Each burner of a gas grill is fed by a jet that blows into the open end of a tube and drags air in with it. The tube needs a narrowing that speeds up the mixture and helps it to blend.

Distances run along the tube from its mouth's datum face, which is the outside of the air shutter's cap; the tube's own end is at 3 mm.
- Tube bore: 23 mm, stainless.
- Jet tip: on the axis, at 12 mm.
- Two air windows, 226 mm² together, end at 25 mm and must stay clear.
- The first burner port begins at 72 mm.
- Port area served: 212 to 245 mm², depending on the burner. One design must suit all.
- It must not shift or rattle, and must stand damp and heat for the grill's life.
- Five burners a grill, so 100,000 a year.

A separate drawn funnel keeps the tube round and gives every burner the same throat. At 100,000 a year the drawing tools pay. It is 0.8 mm 304 stainless, which spot welds to the tube and resists damp; it is drawn twice, trimmed and pierced.

The rim is 22.8 mm across, so it slides into the 23 mm bore. It starts at 27 mm, 2 mm past the air windows, and runs straight for about 7 mm to give the welds a flat seat. The wall then narrows over 12 mm to a floor at 47 mm, well before the first port.

The floor has a 13 mm hole, 35 mm beyond the jet's tip. Its 133 mm² is between half and two thirds of the port area and less than the windows' 226, so the throat governs the flow, not the shutter when open. Flame quality is still to be tested.

The model, in OpenSCAD:

```openscad
/*
Venturi. Z = 0 is the mouth's datum face and the tube runs along -Z, so distances into the tube are negative here.
*/

$fn = 96;

SKIN = 0.8;

VENTURI_R = 11.4;
THROAT_D = 13;
VENTURI_LINE = [[0, -47], [8.4, -47, 1.6], [VENTURI_R, -35, 6], [VENTURI_R, -27]];

// Unit normal to the left of the way from a to b.
function left(a, b) = let (d = b - a) [-d.y, d.x] / norm(d);

// Face of the folded sheet that lies at a distance to the left of the line.
function face(t, line, distance) =
    let (
        near = [for (p = line) [p.x, p.y]],
        last = len(near) - 1,
        normals = [for (k = [1 : last]) left(near[k - 1], near[k])]
    )
    [
        near[0] + distance * normals[0],
        for (k = [1 : last - 1])
            let (
                a = normals[k - 1],
                b = normals[k],
                turn = atan2(cross(a, b), a * b),
                radius = is_undef(line[k][2]) ? t : line[k][2],
                bend = turn > 0 ? radius + t : -radius, // negative where the line turns right
                centre = near[k] + (a + b) * bend / (1 + a * b),
                start = atan2(a.y, a.x),
                steps = ceil($fn * abs(turn) / 360)
            )
            for (i = [0 : steps])
                let (angle = start + turn * i / steps)
                centre - (bend - distance) * [cos(angle), sin(angle)],
        near[last] + distance * normals[last - 1]
    ];

// Section of a folded sheet that lies to the left of a line; a corner's third number is its inside radius, else t.
module band(t, line) {
    near = face(t, line, 0);
    far = face(t, line, t);
    polygon(concat(near, [for (i = [len(far) - 1 : -1 : 0]) far[i]]));
}

module throat() {
    translate([0, 0, VENTURI_LINE[0].y])
        cylinder(h = 2 * 4, d = THROAT_D, center = true);
}

difference() {
    rotate_extrude()
        band(SKIN, VENTURI_LINE);
    throat();
}
```
